Between the rigid palm of a prosthetic hand and its four moving fingers there is a gap that must be closed against splashes and crumbs. The fingers stand 18 mm apart, with knuckle axes 16.5, 13, 10.5 and 7 mm above the palm's rim from index to little finger; each is 15.8 mm wide and 17.4 mm deep at its root and swings from 20° back to 70° forward. Below the rim, a hoop stands inside the palm's opening of about 78 × 43 mm with a gap of 1.25 mm all round, and has a groove 0.6 mm deep from 3.5 to 4.6 mm below the rim. From 5.5 mm below the rim a ledge on the hoop narrows the gap to 0.25 mm. The hoop is pushed into the palm with the cover already on it. The drive must not be slowed noticeably, a finger's covering must come off by itself, and the yearly need is 300.

Four joints swing through 90° under one closed surface, so the cover has to fold with very little force. I mould it in silicone of 10 Shore A with a wall of 1.5 mm; a rubber this soft also peels off a core with undercuts.

The lip reaches 5.5 mm below the rim and carries a 0.6 mm bead on its inside for the hoop's groove. Its 1.5 mm wall is squeezed in the 1.25 mm gap, which seals it and keeps the bead from climbing out.

Each finger passes through its own collar, 0.15 mm a side smaller than the finger. The collar only lies round it, so the finger can slide and its covering can be changed alone. The cuff dips between the fingers, which lets neighbours move separately. I mould the sleeves at 20° forward, close to the middle of the swing, so that neither end stretches them far. Four pointed ridges run over the knuckles.

The model, in build123d:

```python
"""Knuckle cover.

z = 0 lies 87 below the palm's rim and z runs up toward the fingers; +x points out of the palm, -y toward the index finger.
"""

from bisect import bisect
from functools import cache
from itertools import accumulate
from math import copysign, cos, pi, radians, sin, sqrt
from build123d import *

RIM_Z = 87
COVER_WALL = 1.5
LIP_Z = 81.5
LIP_IN = 0.5
LIP_BEAD = 0.6
COVER_ROWS = [
    (-22.9, RIM_Z, 21.5, RIM_Z, -38.8, 40.6, 2.5, 3.6, 0, 0, 0),
    (-22.3, 91, 20.9, 90.5, -38.3, 40.2, 2.6, 3.6, 0.6, 0, 0),
    (-20.3, 98, 18.3, 95.5, -37, 39.8, 3, 4.4, 2.6, 0.6, 0.2),
    (-17, 105.5, 16, 100.5, -35.6, 39.6, 3.6, 5.8, 4.2, 1.5, 0.5),
    (-11.8, 112, 14.8, 104.5, -34.4, 39.4, 4.4, 6, 5, 2, 0.8),
    (-6.8, 116, 14.5, 107.5, -33.7, 39.4, 5, 5, 4.8, 3, 1),
]
CUFF = [(-7, 115.5, 14.3, 107, -33.7, 39.4, 5, 5, 4.8, 3, 1), (-3.9, 124, 17.4, 115.5, -33.7, 39.4, 5, 5, 6.4, 6, 1)]
CUFF_STEP = 0.6  # the cuff's lower edge stands out from the dome
COLLARS, DIP_H, DIP_W, DIP_CORNERS = (7.7, 6.5, 5.3, 7.7), 1.8, (7, 2.4), (2, 1)
COVER_SKEW, PALM_TAPER = Vector(0.05, 0, -0.05), 0.03  # the cuff drops and thins toward the little finger
RIDGE_HUB = (2, 99)  # x, z
RIDGE = [(-22, 1, 0.3), (-12, 6.5, 1.1), (0, 8, 1.3), (25, 8.5, 1.5), (44, 8.5, 1.7), (56, 7.2, 1.9)]  # angle, width, height
RIDGE_POINTS, RIDGE_TIP = (72, 70, 67, 69), (0.5, 0.6)  # each ends in a point on its collar: its angle; width, height
FINGER_PITCH = 18
FINGER_Y = [3 + (k - 1.5) * FINGER_PITCH for k in range(4)]
KNUCKLE_X, KNUCKLE_Z = 0.5, (103.5, 100, 97.5, 94)
LEAN = 20
SKIN_FROM = 8.5
FULLNESS = 2.7
STRETCH = 0.15
PROXIMAL_ROWS = [(SKIN_FROM, -8.7, 8.7, 7.9), (15, -8.7, 8.7, 7.9), (23, -8.5, 8.4, 7.8), (28, -8.2, 7.9, 7.7)]  # along, back, front, half width
CORE_FROM = 5


def polar(r, angle, centre=(0, 0)):
    return centre[0] + r * cos(radians(angle)), centre[1] + r * sin(radians(angle))


def side(point, y=0):
    return Vector(point[0], y, point[1])


def outline(corners, plane=Plane.XY):
    """A polygon of (x, y) or (x, y, corner radius)."""
    with BuildSketch() as sketch:
        Polygon(*[c[:2] for c in corners], align=None)
        for corner in corners:
            if len(corner) > 2:
                fillet(sketch.vertices().sort_by_distance((*corner[:2], 0))[0], corner[2])
    return plane * sketch.face()


def even(rows, count, sizes):
    """Rows at even steps of their first sizes, on curves that pass through the given ones and never overshoot them."""
    steps = [sqrt(sum((u - v) ** 2 for u, v in zip(a[:sizes], b[:sizes]))) for a, b in zip(rows, rows[1:])]
    rates = [[(v - u) / h for u, v in zip(a, b)] for a, b, h in zip(rows, rows[1:], steps)]
    slopes = [rates[0], *([2 * p * q / (p + q) if p * q > 0 else 0 for p, q in zip(a, b)] for a, b in zip(rates, rates[1:])), rates[-1]]
    marks, out = [0, *accumulate(steps)], []
    for i in range(count):
        run = i * marks[-1] / (count - 1)
        k = min(bisect(marks, run), len(steps)) - 1
        t, h = (run - marks[k]) / steps[k], steps[k]
        out.append([(1 + 2 * t) * (1 - t) ** 2 * a + t * (1 - t) ** 2 * h * p + t * t * (3 - 2 * t) * b + t * t * (t - 1) * h * q
                    for a, b, p, q in zip(rows[k], rows[k + 1], slopes[k], slopes[k + 1])])
    return out


def spaced(points, count):
    """count + 1 points at even distances along a fine polyline."""
    run = [0, *accumulate((b - a).length for a, b in zip(points, points[1:]))]
    spots = [(bisect(run, s := run[-1] * k / count) - 1, s) for k in range(1, count)]
    return [points[0], *(points[i] + (points[i + 1] - points[i]) * ((s - run[i]) / (run[i + 1] - run[i])) for i, s in spots), points[-1]]


def closed(halves):
    """A section from two (points, directions at their ends); a third edge keeps a loft from turning it over."""
    a, b = (Edge.make_spline(points, leads, parameters=list(range(len(points))), scale=False) for points, leads in halves)
    return Face(Wire([a, b.trim(0, 0.3), b.trim(0.3, 1)]))


def oval(centre, across, halves, count=12, drawn=Vector):
    """A section of two halves (reach, fullness): fullness 2 is an ellipse, 6 nearly square. drawn moves each of its points."""
    turns, sides = [k * pi / 120 for k in range(121)], []
    for way, (reach, n) in zip((1, -1), halves):
        points = spaced([centre + across * (way * copysign(abs(cos(t)) ** (2 / n), cos(t))) + reach * round(sin(t), 9) ** (2 / n) for t in turns], count)
        lead, first, last = reach.normalized() * (points[1] - points[0]).length, points[0], points[-1]
        sides.append(([drawn(point) for point in points], [drawn(first + lead) - drawn(first), drawn(last) - drawn(last + lead)]))
    return closed(sides)


def cover_section(x0, z0, x1, z1, y0, y1, n_back, n_palm, valley_back, valley_palm, skew, wall=0):
    """Four lobes, one round each finger."""
    reach, half, sides = Vector(x1 - x0, 0, z1 - z0) / 2, (y1 - y0) / 2 - wall, []
    centre, depth = Vector(x0, (y0 + y1) / 2, z0) + reach, reach.length - wall
    for way, n, valley in ((-1, n_back, valley_back), (1, n_palm, valley_palm)):
        unit, ys = reach.normalized() * way, [FINGER_Y[0] + k * FINGER_PITCH / 6 - centre.Y for k in range(19)]
        lobes = [Vector(y, depth * (1 - abs(y / half) ** n) ** (1 / n) - valley * (0, 0.08, 0.42, 1, 0.42, 0.08)[k % 6]) for k, y in enumerate(ys)]
        flank = [Vector(half * cos(k * pi / 400) ** (2 / n), depth * sin(k * pi / 400) ** (2 / n)) for k in range(200)]
        first = spaced([Vector(-p.X, p.Y) for p in flank if -p.X < ys[0]] + lobes[:1], 6)
        last = spaced(lobes[-1:] + [p for p in flank[::-1] if p.X > ys[-1]], 6)
        taper = unit * (PALM_TAPER * max(way, 0) / depth)
        points = [centre + Vector(0, p.X, 0) + unit * p.Y + (COVER_SKEW - taper * p.Y) * (skew * (p.X + centre.Y - FINGER_Y[0])) for p in first + lobes[1:-1] + last]
        sides.append((points, [unit * (end * (first[1] - first[0]).length) for end in (1, -1)]))
    return closed(sides)


def seat_section(z, inset):
    """The outline in which cover and palm meet."""
    x0, _, x1, _, *rest = COVER_ROWS[0]
    return cover_section(x0, z, x1, z, *rest, inset)


def limb_section(x0, z0, x1, z1, half, inset=0):
    middle = Vector(x1 - x0, 0, z1 - z0) / 2
    reach = middle - middle.normalized() * inset
    return oval(Vector(x0, 0, z0) + middle, Vector(0, half - inset, 0), [(-reach, FULLNESS), (reach, FULLNESS)], 8)


def limb(rows, tip=None, wall=0, count=36):
    """Sections of a finger through rows (x, z of one side; x, z of the other; half width), domed at the tip."""
    inner = []
    for x0, z0, x1, z1, half in rows:
        a, b = Vector(x0, 0, z0), Vector(x1, 0, z1)
        inner.append((a + (b - a).normalized() * wall, b - (b - a).normalized() * wall, half - wall))
    if tip:
        a, b, half = inner[-1]
        middle = (a + b) / 2
        nose = side(tip) - middle
        for share in (0.85, 0.6, 0.35, 0.12):
            centre = middle + (nose - nose.normalized() * wall) * sqrt(1 - share**2)
            inner.append((centre + (a - middle) * share, centre + (b - middle) * share, half * share))
    return [limb_section(*row) for row in even([(a.X, a.Z, b.X, b.Z, half) for a, b, half in inner], count, 5)]


def leaves(body, axis):
    """The point at which a ray from inside leaves the body, and the normal there."""
    return max(body.find_intersection_points(axis), key=lambda hit: (hit[0] - axis.position).dot(axis.direction))


def bead(body, rays, sunk, crest):
    """Sections of a ridge that follows the body's surface, where rays (axis, width, height) leave it."""
    hits = [leaves(body, axis) for axis, _, _ in rays]
    sections = []
    for k, ((point, normal), (_, width, height)) in enumerate(zip(hits, rays)):
        way = hits[min(k + 1, len(hits) - 1)][0] - hits[max(k - 1, 0)][0]
        across = way.cross(normal).normalized()
        up = across.cross(way).normalized()
        foot, top = width / 2 + 0.2, width / 2 * crest
        sections.append(Face(Wire.make_polygon([point + across * u + up * v for u, v in ((-foot, -sunk), (foot, -sunk), (top, height), (-top, height))])))
    return sections


def proximal_rows(start=SKIN_FROM):
    return [(back, along, front, along, half) for along, back, front, half in [(start, *PROXIMAL_ROWS[0][1:]), *PROXIMAL_ROWS[1:]]]


def knuckle(k):
    return Pos(KNUCKLE_X, FINGER_Y[k], KNUCKLE_Z[k])


def collars_sketch():
    """What is cut from the cuff's top, seen from the palm: x runs across the hand, y up the fingers from the cuff's foot."""
    (top, floor), (outer, inner) = DIP_W, DIP_CORNERS
    edge = [(FINGER_Y[0] - FINGER_PITCH, COLLARS[0])]
    for y, before, after in zip(FINGER_Y, COLLARS, COLLARS[1:]):
        y += FINGER_PITCH / 2
        edge += [(y - top / 2, before, outer), (y - floor / 2, DIP_H, inner), (y + floor / 2, DIP_H, inner), (y + top / 2, after, outer)]
    edge += [(FINGER_Y[3] + FINGER_PITCH, COLLARS[3])]
    x0, z0, x1, z1 = CUFF[0][:4]
    across, front = Vector(0, 1, 0) + COVER_SKEW, Vector(x1 - x0, 0, z1 - z0).normalized()
    foot = Plane(Vector(x0, 0, z0) - COVER_SKEW * FINGER_Y[0], across - front * across.dot(front), front)
    return outline(edge + [(edge[-1][0], 20), (edge[0][0], 20)], foot)


@cache
def cover_body():
    with BuildPart() as body:
        loft([cover_section(*row) for row in even(COVER_ROWS, 10, 4)])
        loft([cover_section(*CUFF[0], -CUFF_STEP), cover_section(*CUFF[1])], ruled=True)
        skin = body.part
        for y, point in zip(FINGER_Y, RIDGE_POINTS):
            drop = COVER_SKEW * (y - FINGER_Y[0])
            rays = [(Axis(side(RIDGE_HUB, y) + drop * max(a, 0) / RIDGE_POINTS[0], side(polar(1, 180 - a))), width, height)
                    for a, width, height in even(RIDGE, 9, 1) + [(point, *RIDGE_TIP)]]
            sections = bead(skin, rays, 1.6, 0.85)
            loft(sections[:-1])
            loft(sections[-2:], ruled=True)
        extrude(collars_sketch(), 30, both=True, mode=Mode.SUBTRACT)
        loft([seat_section(z, LIP_IN) for z in (LIP_Z, RIM_Z)], ruled=True)
    return body.part


def lip_inside(bottom, top, stretch=0):
    """Sections of the lip's inner face, with its bead."""
    steps = ((bottom, 0), (LIP_Z + 0.3, 0), (LIP_Z + 0.9, LIP_BEAD), (LIP_Z + 2, LIP_BEAD), (LIP_Z + 2.2, 0), (top, 0))
    return [seat_section(z, COVER_WALL + LIP_IN + bead - stretch) for z, bead in steps]


@cache
def cover_room():
    """The inside of the cover and its four sleeves, running out past both ends."""
    with BuildPart() as room:
        loft([cover_section(*row, COVER_WALL + LIP_IN * (k == 0)) for k, row in enumerate(even(COVER_ROWS, 10, 4))])
        loft(lip_inside(LIP_Z - 12, RIM_Z), ruled=True)
        add(sleeves())
    return room.part


def sleeves():
    with BuildPart() as post:
        loft(limb(proximal_rows(CORE_FROM + 1), wall=STRETCH, count=8))
    return [knuckle(k) * Rot(0, LEAN, 0) * post.part for k in range(4)]


with BuildPart() as cover:
    add(cover_body())
    add(cover_room(), mode=Mode.SUBTRACT)

result = cover.part
```
